Four hundred of these a year join the leaf springs of a small robot's wheels to its hull, each swinging 11 degrees either way on a 20 mm shaft through two bought flanged bushes, 23 mm outside, 15 mm deep, with 1.5 mm flanges. Measured from the shaft's axis, the 44 mm wide spring pack lies flat 34 mm below, held by a clamp with four M6 screws at 13 mm to each side and 22 mm fore and aft; 25 mm rubber buffers hang from a flange 31 mm above, centred 42 mm fore and aft and 10.5 mm inboard, 20 mm long to stop the swing, but 35 mm long ahead of the front shaft, where they act as springs; along the shaft there are 47.4 mm for part and flanges. The worst load is 1,500 N upward at each of two wheels at once, 132.5 mm fore and aft and 68.5 mm outboard, in rain and road salt.

The wheels stand 68.5 mm outboard, so their 3,000 N also tip the part sideways with 206 N m. Only the distance between the bushes resists that, so the body takes all the width there is: 44 mm plus two flanges. The bush centres are then 29 mm apart and carry about 7 kN each from the tipping.

It is milled from a 6061 block, with the 23 mm bore reamed through in one pass so that both bushes line up. The seat is a flat 64 mm long. Each spring root pries the clamp with 1,500 x 100.5/31.5 = 4.8 kN. Two make 2.4 kN a screw, and the tipping adds about 2 kN to each inboard one. An M6 thread 15 mm deep in aluminium holds that easily.

Two wings reach 56 mm out, under nearly the whole face of the buffers. Their tops lie level with the shaft's axis. Both ends are alike, and one piece serves either side. It is anodised against salt.

The part in CadQuery (millimetres):

```python
"""Rocker."""

import cadquery as cq

PIVOT_Z = 180
ARM_W = 44
LEAF_T = 3
LEAVES = 3
LEAF_Z = 137
PACK_T = LEAVES * LEAF_T
SEAT_HALF = 32
SEAT_Z = LEAF_Z + PACK_T - PIVOT_Z
WING_Y = 56
SEAT_HOLES = [(x, y) for x in (13, -13) for y in (22, -22)]
ROCKER_OUTLINE = [(SEAT_HALF, SEAT_Z, 1), (SEAT_HALF, -22, 9), (WING_Y, -11, 3), (WING_Y, 0, 1), (24, 0, 9), (12, 19, 12)]
BUSH_D = 23
LEAD_IN, PITCH = 0.5, {6: 1}


def both_sides(half):
    """An outline from its right half."""
    return half + [(-p[0], *p[1:]) for p in reversed(half)]


def tapped(body, d, points, depth):
    """Blind threads; the tap drill goes three pitches deeper."""
    return (
        body.pushPoints(points)
        .circle(d / 2)
        .cutBlind(depth)
        .pushPoints(points)
        .circle((d - PITCH[d]) / 2)
        .cutBlind(depth + 3 * PITCH[d])
    )


SEAT_THREAD = 15


def make_rocker():
    corners = both_sides(ROCKER_OUTLINE)
    # A through bore with a lead-in at both ends
    body = (
        cq.Workplane("YZ")
        .polyline([c[:2] for c in corners])
        .close()
        .moveTo(0, 0)
        .circle(BUSH_D / 2)
        .extrude(ARM_W / 2, both=True)
        .edges("%CIRCLE")
        .chamfer(LEAD_IN)
    )
    for y, z, radius in corners:
        body = body.edges(cq.selectors.NearestToPointSelector((0, y, z))).fillet(radius)
    seat_face = cq.Workplane("XY", origin=(0, 0, SEAT_Z))
    return tapped(body.copyWorkplane(seat_face), 6, SEAT_HOLES, SEAT_THREAD)


result = make_rocker()
```
